Each hoe unit on our weeding robot rises and falls on parallel links. This one is the link on the nut side; eight a robot, 160 a year.

- Its two joints are 150 mm apart.
- At each joint an M14 bolt, drawn to 120 Nm, clamps the link against the end of a hollow pin, 22 mm outside and 14.5 mm inside. The pin turns in the unit; the link doesn't turn on the pin.
- Round stops meet the link's long edges 42 to 50 mm from one joint. They are set for an edge 25 mm from the line of the joints.
- A share pushed sideways with 1 kN puts about 1.3 kN across the link, with both ends held from turning.
- A blocked share pulls it with up to 7 kN.

It works in dust, wet soil and stones.

Side load settles the thickness. With both ends held, 1.3 kN across 150 mm gives 1,300 × 75 = 98 Nm at each joint. There the bolt hole leaves 35.5 mm of the link's width.

In 9.53 mm S355 plate the section modulus is 537 mm³ and the stress 182 MPa, half of yield. In 6.35 mm plate it would be about 410 MPa, and the link would stay bent. The straight pull adds only 21 MPa.

The stops fix the width at 50 mm. I round both ends about the joints, so the link is a plain slot shape with parallel edges and the stops meet a straight flank.

Each hole is 14.5 mm, like the bore of the pin, so the pin's whole end face bears on the plate. The part is laser cut, with no bends or threads. It is also symmetrical, so it can't be fitted the wrong way round.

The part in CadQuery (millimetres):

```python
"""Nut link."""

import cadquery as cq

T10 = 9.53
HOE_LINK = 150
HOE_LINK_W = 50
HOE_BOLT_HOLE = 14.5

# a plate about z = 0
result = (
    cq.Workplane("XY")
    .center(HOE_LINK / 2, 0)
    .slot2D(HOE_LINK + HOE_LINK_W, HOE_LINK_W)
    .pushPoints([(-HOE_LINK / 2, 0), (HOE_LINK / 2, 0)])
    .circle(HOE_BOLT_HOLE / 2)
    .extrude(T10 / 2, both=True)
)
```
